This is the knob that a guitarist holds between finger and thumb to tune a string. All heights are from its flat seat.

- Drive: a steel stem, 4.4 mm across and 3.6 mm over two flats at the seat, narrowing 0.5 degrees per side and ending at 10.9 mm.
- The knob slides on the stem while its screw is set, and must never jam.
- Screw: M2.5 x 12 pan head, 4.5 mm across and 1.7 mm high, into the stem's end; at least 4 mm of thread engaged.
- Below the seat: a 7 mm spring washer.
- Torque 0.15 N m; pull on the screw head 100 N; a knock of 100 N anywhere.
- Knobs stand 35 mm apart, with at least 8 mm for fingers between them.
- Light, pleasant to touch, sweat-proof, with a pearl look; 300,000 a year.

Pearl acrylic gives the look right through and is light. The mould parts round the rim, with one core pin from each end.

It is a half moon about 25.5 mm wide and 20 mm high, which leaves over 9 mm between neighbours. The faces bulge to 7.6 mm in the middle, where the stem needs room, and thin toward the sides for the fingers. The rim is crowned and its edges are rounded by 1 mm.

The socket is 4.5 x 3.7 mm at the seat and has the stem's taper. That leaves 0.1 mm of play all the way up, so it slides, and the taper serves as draft. It is 11.5 mm deep, 0.6 mm beyond the stem.

The screw head sits at 18.6 mm in a recess, with 4.3 mm of screw in the stem. It bears on about 10 mm², so 100 N gives 10 MPa, a small part of acrylic's strength. The knock on the socket's walls needs a test.

The part in FreeCAD (millimetres):

```python
"""Button."""

import math

import FreeCAD as App
import Part
from FreeCAD import Vector

DRAFT = 1
SOCKET_D = 4.5
SOCKET_AF = 3.7
STEM_TAPER = 0.5
BUTTON_HEAD_H = 1.7
BUTTON_W, BUTTON_H, BUTTON_T, BUTTON_TIP_T = 25.5, 20, 7.6, 3.4
BUTTON_SIDE = [(6, 0), (10.5, 1.2), (BUTTON_W / 2, 6), (11.7, 11.5), (8.4, 16.8)]
RIM_CROWN, BUTTON_EDGE_R = 0.5, 1
HEAD_RECESS_D, HEAD_SEAT = 4.7, 18.6
SOCKET_DEPTH, SCREW_HOLE = 11.5, 2.7


def flatted(d, across, height, taper):
    """A tapered circle with two flats, which face along Y."""
    inset = height * math.tan(math.radians(taper))
    # The cone's seam is turned to a flat, so that each round side is one face
    cone = Part.makeCone(d / 2, d / 2 - inset, height).rotated(Vector(0, 0, 0), Vector(0, 0, 1), 90)
    y = across / 2
    profile = Part.makePolygon([
        Vector(-d, -y, 0),
        Vector(-d, y, 0),
        Vector(-d, y - inset, height),
        Vector(-d, -y + inset, height),
        Vector(-d, -y, 0),
    ])
    return cone.common(Part.Face(profile).extrude(Vector(2 * d, 0, 0)))


def button_blank():
    """The button without its holes."""
    # Rim, crowned from the middle toward both faces
    side = [(0, -0.3), *BUTTON_SIDE, (0, BUTTON_H)]
    ring = side + [(-x, z) for x, z in side[-2:0:-1]]
    sections = []
    for y, inset in ((-BUTTON_T / 2 - 0.2, RIM_CROWN), (0, 0), (BUTTON_T / 2 + 0.2, RIM_CROWN)):
        across, high = 1 - 2 * inset / BUTTON_W, 1 - inset / BUTTON_H
        points = [Vector(x * across, y, z * high + inset / 4) for x, z in ring]
        curve = Part.BSplineCurve()
        curve.interpolate(Points=points, PeriodicFlag=True)
        sections.append(Part.Wire([curve.toShape()]))
    rim = Part.makeLoft(sections, True, False, False, 8)

    # Bulging faces
    x = BUTTON_W / 2 + 0.5
    y = BUTTON_TIP_T / 2
    corners = [Vector(-x, y, -1), Vector(x, y, -1), Vector(x, -y, -1), Vector(-x, -y, -1)]
    outline = Part.Wire([
        Part.Arc(corners[0], Vector(0, BUTTON_T / 2, -1), corners[1]).toShape(),
        Part.LineSegment(corners[1], corners[2]).toShape(),
        Part.Arc(corners[2], Vector(0, -BUTTON_T / 2, -1), corners[3]).toShape(),
        Part.LineSegment(corners[3], corners[0]).toShape(),
    ])
    bulge = Part.Face(outline).extrude(Vector(0, 0, BUTTON_H + 2))
    button = rim.common(bulge)
    edges = [e for e in button.Edges if abs(e.CenterOfMass.y) > 1]
    button = button.makeFillet(BUTTON_EDGE_R, edges)

    # Flat seat
    below = Part.makeBox(
        2 * BUTTON_W, 2 * BUTTON_T, BUTTON_H, Vector(-BUTTON_W, -BUTTON_T, -BUTTON_H)
    )
    return button.cut(below)


def button_socket():
    """The room for the stem and the screw's shank, which narrows from the seat upward."""
    length = HEAD_SEAT - SOCKET_DEPTH
    shank = Part.makeCone(
        SCREW_HOLE / 2 + length * math.tan(math.radians(DRAFT)),
        SCREW_HOLE / 2,
        length,
        Vector(0, 0, SOCKET_DEPTH),
    )
    return flatted(SOCKET_D, SOCKET_AF, SOCKET_DEPTH, STEM_TAPER).fuse(shank)


def button_recess(height):
    """The room for the screw's head."""
    return Part.makeCone(
        HEAD_RECESS_D / 2,
        HEAD_RECESS_D / 2 + height * math.tan(math.radians(DRAFT)),
        height,
        Vector(0, 0, HEAD_SEAT),
    )


result = button_blank().cut(button_socket()).cut(button_recess(BUTTON_HEAD_H))
Part.show(result)
```
